Along each long edge of a pool robot's bottom lid, the hem of the felt filter bag must be held down, and come free by hand when the bag is washed. The lid is 3 mm thick and the felt 1.5 mm; the hem lies on top and ends 1.8 mm short of the lid's edge. In the underside runs a groove 282.8 mm long, 3 mm wide and 1.3 mm deep, starting 13.9 mm in from the edge, while on top a chassis wall stands on the hem from 6.8 mm inward. The bag can drag at the hem with 10 N in chlorinated water, and two pieces a robot make 40,000 a year.

The same grip is wanted along the whole edge, so a springy channel of constant section does it: extruded in PVC, which stands chlorine, and sawn to 282 mm to fit the groove.

Lid and felt together are 4.5 mm thick. The channel's gap is 4.2 mm, so it pinches the felt by 0.3 mm. Outside the hem's end the gap narrows to 3.1 mm and fits the bare lid, which keeps the clip level.

The upper jaw reaches only 6.4 mm inward and so stays 0.4 mm clear of the chassis wall; its lip is raised to slide over the felt. The lower jaw has no such limit. It runs 17.5 mm in and ends in a barb, 1 mm high, that drops into the lid's groove and keeps the clip from working off. At 1.3 mm thick, that long jaw bends enough to be pulled free by hand.

CAD program (CadQuery, mm):

```python
"""Bag clip."""

import cadquery as cq

WALL = 3
FELT = 1.5
PINCH = 0.3
HEM_IN = 1.8
CLIP_L = 282
JAW = 1.3
BARB_Y = 14


def clip_section():
    """A channel that pinches the bag's hem to the lid, with a barb for the lid's groove; (0, 0) at the lid's lower edge."""
    high, throat, tip, hem = WALL + FELT - PINCH, WALL + 0.1, -BARB_Y - 3.5, 0.3 - HEM_IN
    return [(JAW, -JAW), (JAW, high + JAW), (-6.4, high + JAW), (-6.4, high + 0.6), (-5.4, high), (hem, high), (hem, throat), (0, throat), (0, 0),
            (-BARB_Y, 0), (-BARB_Y, 1), (-BARB_Y - 0.8, 1), (tip, -0.5), (tip, -JAW)]


clip = cq.Workplane("YZ").polyline(clip_section()).close().extrude(CLIP_L / 2, both=True)

result = clip
```
